- Job: close a slit collet on a 4 mm tool shank at the front of an air spindle, and draw the collet out again on loosening.
- Datum: the spindle's front face. Its M9x0.5 thread runs 7.5 mm back. Its own spanner flats lie 6.2 to 9 mm back, and a 2 mm thick spanner must still fit there with the nut tight.
- Collet when tight: face 4.4 mm ahead of the datum, head cone from 5.8 to 7.6 mm at 30 degrees a side. The head ends 2.1 mm ahead, followed by a 6.4 mm neck, 1.4 mm long, behind which the collet widens to 7.2 mm.
- The collet goes into the nut by hand, off the spindle, with its tail free to tilt.
- The front 12 mm of the unit may be at most 13 mm wide.
- Up to 9,000 rpm, with 50 N of outward pull on the tool. Tightening is estimated at 3 N m, to be tested.
- Coolant spray and chips.
- Yearly need: 1,500.

Coolant and repeated tool changes call for hardened stainless 420. The nut is turned from bar, and its 30 degree seat is ground after hardening.

An 11.7 mm outside keeps within the 13 mm limit and leaves 1.35 mm of wall over the M9 thread, or 1 mm at the flats and 0.9 mm where they cross the thread's relief. Four flats, 11 mm across and 2.8 mm long, take a thin spanner. The nut is 11.2 mm long, so 2.5 mm of the spindle's flats stays free behind it.

To pull the collet out, the nut has a lip behind the collet's head. It is bored 7.55 mm, but 0.3 mm off centre, which leaves a crescent. On one side this hooks 0.33 mm behind the head; on the other the head is free, so the collet can tilt in. A lip with that hook all round would be 6.95 mm wide, and the 7.6 mm head would have to be squeezed by 0.65 mm.

The lip stands 0.3 mm behind the head, so it does not touch while the nut is tight. A 1 mm relief behind it gives the threading tool room to run out.

The model, in CadQuery:

```python
"""Collet nut. z runs to the rear from the nut's front end, which is 4.7 mm ahead of the spindle's front face when tight."""

from math import radians, tan
import cadquery as cq

EDGE = 0.3
RELIEF = 1
OVERCUT = 0.2
SPINDLE_D = 9
FLAT_L = 2.8
NUT_D, NUT_L, NUT_TIP_D, NUT_CONE_L, NUT_AF, NUT_FLAT_Z = 11.7, 11.2, 8.4, 3.2, 11, 3.7  # flats for an 11 mm spanner
LATCH_D, LATCH_OFFSET, LATCH_Z, LATCH_W, NUT_RECESS_D = 7.55, 0.3, 2.9, 0.7, 8  # the lip is bored off centre
COLLET_SINK = 0.3
COLLET_FACE_D = 5.8
HEAD_ANGLE = 30


def head_cone(d):
    """How far behind the collet's face its head cone is d across."""
    return (d - COLLET_FACE_D) / 2 / tan(radians(HEAD_ANGLE))


NUT_THREAD_Z = LATCH_Z + LATCH_W + RELIEF
LATCH_PILOT_D = LATCH_D - 2 * LATCH_OFFSET - OVERCUT
NUT_OUT = [
    (NUT_TIP_D / 2, 0),
    (NUT_D / 2, NUT_CONE_L),
    (NUT_D / 2, NUT_L - EDGE),
    (NUT_D / 2 - EDGE, NUT_L),
]
NUT_IN = [
    (COLLET_FACE_D / 2, 0),
    (COLLET_FACE_D / 2, COLLET_SINK),
    (NUT_RECESS_D / 2, COLLET_SINK + head_cone(NUT_RECESS_D)),
    (NUT_RECESS_D / 2, LATCH_Z),
    (LATCH_PILOT_D / 2, LATCH_Z),
    (LATCH_PILOT_D / 2, LATCH_Z + LATCH_W),
    ((SPINDLE_D + OVERCUT) / 2, LATCH_Z + LATCH_W),
    ((SPINDLE_D + OVERCUT) / 2, NUT_THREAD_Z),
    (SPINDLE_D / 2, NUT_THREAD_Z),
    (SPINDLE_D / 2, NUT_L),
]

nut = cq.Workplane("XZ").polyline(NUT_IN + NUT_OUT[::-1]).close().revolve(360, (0, 0), (0, 1))

# this leaves a crescent, which hooks the collet's head while it stands straight
latch = cq.Workplane("XY", origin=(0, LATCH_OFFSET, LATCH_Z)).circle(LATCH_D / 2).extrude(LATCH_W)

# four spanner flats
flats = cq.Workplane("XY", origin=(0, 0, NUT_FLAT_Z)).circle(NUT_D).rect(NUT_AF, NUT_AF).extrude(FLAT_L)

result = nut.cut(latch).cut(flats)
```
